Job: carry the cable chain of the right stretch carriage on a balloon forming machine. The chain lies on its side and slides on this part, all day.

x is from the machine's middle, y up the deck from the tube's line, z from the deck.

- Chain: 12 wide, underside at z = 71.8, fixed run at y = 82, moving run at y = 36. Its loop reaches x = 788.
- Its anchor at x = 342 is held by two M3 screws at y = 64 and 72. Cables go down through a 16 mm grommet hole at (312, 82).
- Carriage parts 44 wide pass at shelf level along y = 0.
- A motor fills x = 655 to 763, y = 44 to 104, up to z = 63.
- Mould parts reach (280, 34) at shelf level, and (280, 64) below it, up to z = 63. They move along x; leave 25 mm of finger room.
- Support: M4 threads in the deck at (300, 109) and (570, 109), and a cover with its top at z = 70 and an M3 thread at (780, 90).

60 a year.

A chain on its side wants a smooth, flat table with nothing standing up in its path. I fold 1.5 mm DC01 steel to a Z: top, rear wall, and a foot that points backward, where a screwdriver reaches its two screws. It is laser cut and powder coated.

The top face lies at z = 71.5, 0.3 under the chain. It runs from x = 262 to 787, within about 1 mm of the loop's outermost point. The front edge at y = 23.5 clears the carriage parts by 1.5.

The wall stops at x = 640, as the motor would otherwise cut through it. Beyond that the top spans to the cover, where one M3 screw holds its corner.

Near the mould the front edge slants from (365, 23.5) to (315, 52), then cuts back to (294, 90) and runs from there to (262, 90). A plain slant on to (262, 82) would pass only about 10 mm from the lower mould parts at (280, 64), miss the 25 mm and could trap a finger as the mould opens. The cut leaves almost 26 mm to them, 24.8 in plan and 7 in height, and about 39 mm to the mould parts at shelf level. It keeps almost 4 mm of sheet beside the grommet hole. The anchor gets self-clinching M3 nuts, since the sheet is too thin to tap well.

CAD program (CadQuery, mm):

```python
"""Right shelf."""

import cadquery as cq

CHAIN_HOLE = (312, 82)
GROMMET_HOLE = 16
COVER_T = 1.5
COVER_TOP = 70
SLOT_HALF = 23.5
CORNER_SCREW = (780, 90)  # ties each shelf to its cover end
SHELF_X, SHELF_BACK, SHELF_TIP, SHELF_WALL = (262, 787), 99, (365, 90), 640
SHELF_CUT = [(294, SHELF_TIP[1]), (315, 52)]  # the front edge is cut back here, for 25 of finger room to the mould's moving parts
SHELF_TOP = COVER_TOP + COVER_T
SHELF_SCREWS = [(300, 109), (570, 109)]
CHAIN_Y = 36
CHAIN_R = 23
CHAIN_REAR = CHAIN_Y + 2 * CHAIN_R
ANCHOR_U = 342
ANCHOR_HOLES = (-10, -18)
CLEAR = {3: 3.4, 4: 4.5, 5: 5.5, 6: 6.6}
CLINCH = {3: 4.2, 4: 5.4, 5: 6.4}  # holes for self-clinching nuts

(inner, outer), t = SHELF_X, COVER_T

# folded wall: inner bend radii are t, outer ones 2 * t
wall = (
    cq.Workplane("YZ", origin=(inner, 0, 0))
    .moveTo(SHELF_BACK - 8, COVER_TOP)
    .lineTo(SHELF_BACK - 2 * t, COVER_TOP)
    .tangentArcPoint((t, -t))
    .lineTo(SHELF_BACK - t, 2 * t)
    .tangentArcPoint((2 * t, -2 * t))
    .lineTo(SHELF_BACK + 18, 0)
    .lineTo(SHELF_BACK + 18, t)
    .lineTo(SHELF_BACK + t, t)
    .tangentArcPoint((-t, t))
    .lineTo(SHELF_BACK, SHELF_TOP - 2 * t)
    .tangentArcPoint((-2 * t, 2 * t))
    .lineTo(SHELF_BACK - 8, SHELF_TOP)
    .close()
    .extrude(SHELF_WALL - inner)
)

top = (
    cq.Workplane("XY", origin=(0, 0, COVER_TOP))
    .polyline([
        (inner, SHELF_BACK - 2 * t),
        (inner, SHELF_TIP[1]),
        *SHELF_CUT,
        (SHELF_TIP[0], SLOT_HALF),
        (outer, SLOT_HALF),
        (outer, SHELF_BACK - 2 * t),
    ])
    .close()
    .extrude(t)
    .edges("|Z and >X")
    .fillet(2)
)

shelf = (
    wall.union(top)
    .copyWorkplane(cq.Workplane("XY", origin=(0, 0, SHELF_TOP)))
    .pushPoints(SHELF_SCREWS)
    .hole(CLEAR[4])
    .pushPoints([CHAIN_HOLE])
    .hole(GROMMET_HOLE)
    .pushPoints([CORNER_SCREW])
    .hole(CLEAR[3])
    .pushPoints([(ANCHOR_U, CHAIN_REAR + y) for y in ANCHOR_HOLES])
    .hole(CLINCH[3])
)

result = shelf
```
